- One length of a two-line floor track on which a 51 kg printing tower rolls. Two lengths end to end make each 3,000 mm line.
- Wheels 24 mm wide run along the middle of its top. They put about 250 N on it, spread over 340 mm.
- V rollers, 28 mm across, guide the tower from the outer side. Their axes stand upright, 32 mm from the rail's middle.
- Foot plates bolt on 40 mm below the running surface, each with two M6 screws 52 mm apart. From the joint end they are centred at 107 and 1,347 mm, or at 153 and 1,393 mm, depending on the corner.
- Cross-ties meet the inner side at 130, 1,370 and either 650 or 850 mm.
- A splice plate joins the lengths underneath.
- An end stop screws on top (M6) at 1,458 or 1,478 mm.
- Indoors, dusty, handled often. 800 a year.

The fixing points differ from corner to corner, so drilled rails would come in several versions. A stock 40 × 40 profile with an 8 mm slot on every side takes sliding nuts at any position, and one part serves all four places. The outer slot also guides the V rollers.

The rail is sawn to 1,500 mm from 6063-T6 and anodised against wear and dirt. The top slot's mouth is 10.2 mm wide, so a 24 mm wheel still bears on both sides of it.

Between feet 1,240 mm apart the rail sags about 250 × 1240³ / (48 × 69,000 × 90,000) = 1.6 mm. The stress is only 77,500 × 20 / 90,000 = 17 MPa, so stiffness governs, not strength. And on two feet a length the track is too soft. With the tower a quarter of the way between feet, its two pairs of wheels, 280 mm apart, sink 0.5 and 1.0 mm. That leans it 0.5 / 280 × 2,750 = 5 mm sideways at 2,750 mm above the rail, where it still prints, and its 25 mm strips gape or overlap at that height by up to 0.55 mm: midway between feet, each 25 mm step changes the difference in sinking by 0.056 mm, and 0.056 / 280 × 2,750 = 0.55 mm. So the designer of the feet is asked for a third levelling foot on each length, midway between its two: the same foot plate, centred 727 or 773 mm from the joint end, on two M6 screws in the same bottom slot. The sag then falls to 250 × 620³ / (48 × 69,000 × 90,000) = 0.2 mm, the lean to under 1 mm and, as the rail runs unbroken over the middle foot, the error between strips to 0.017 / 280 × 2,750 = 0.17 mm. The rail itself stays as it is. Both ends get a 0.3 mm chamfer, because people carry the rails by hand.

The part in CadQuery (millimetres):

```python
"""Rail, stood on end: its length runs up z from 0, and either end can be the joint end."""

import cadquery as cq

CORE = {3: 2.5, 4: 3.3, 5: 4.2, 6: 5.0, 8: 6.8}
EDGE_BREAK = 0.3
PROFILE, PROFILE_CORNER = 40, 2.5
HALF = PROFILE / 2
SLOT = 8.2
SLOT_MOUTH = 1
SLOT_LIP = 3
SLOT_ROOM = 22
SLOT_WALL = 7.6
SLOT_DEPTH = 13.5
VOID, VOID_AT = 5.4, 15.5
SECTION = 1500


def extrusion(length):
    """The section of the 40 x 40 profile."""
    floor = HALF - SLOT_DEPTH
    flank = [(HALF, SLOT / 2 + SLOT_MOUTH), (HALF - SLOT_MOUTH, SLOT / 2), (HALF - SLOT_LIP, SLOT / 2), (HALF - SLOT_LIP, SLOT_ROOM / 2),
             (HALF - SLOT_WALL, SLOT_ROOM / 2), (floor, SLOT_ROOM / 2 - (SLOT_DEPTH - SLOT_WALL))]
    bar = cq.Workplane("XY").rect(PROFILE, PROFILE).extrude(length).edges("|Z").fillet(PROFILE_CORNER)
    slot = cq.Workplane("XY").polyline(flank + [(u, -v) for u, v in flank[::-1]]).close().extrude(length)
    for i in range(4):
        bar = bar.cut(slot.rotate((0, 0, 0), (0, 0, 1), 90 * i))
    voids = (
        cq.Workplane("XY")
        .rarray(2 * VOID_AT, 2 * VOID_AT, 2, 2)
        .rect(VOID, VOID)
        .extrude(length)
        .edges("|Z")
        .fillet(1)
    )
    core = cq.Workplane("XY").circle(CORE[8] / 2).extrude(length)
    return bar.cut(voids).cut(core)


rail = extrusion(SECTION).faces("|Z").edges().chamfer(EDGE_BREAK)

result = rail
```
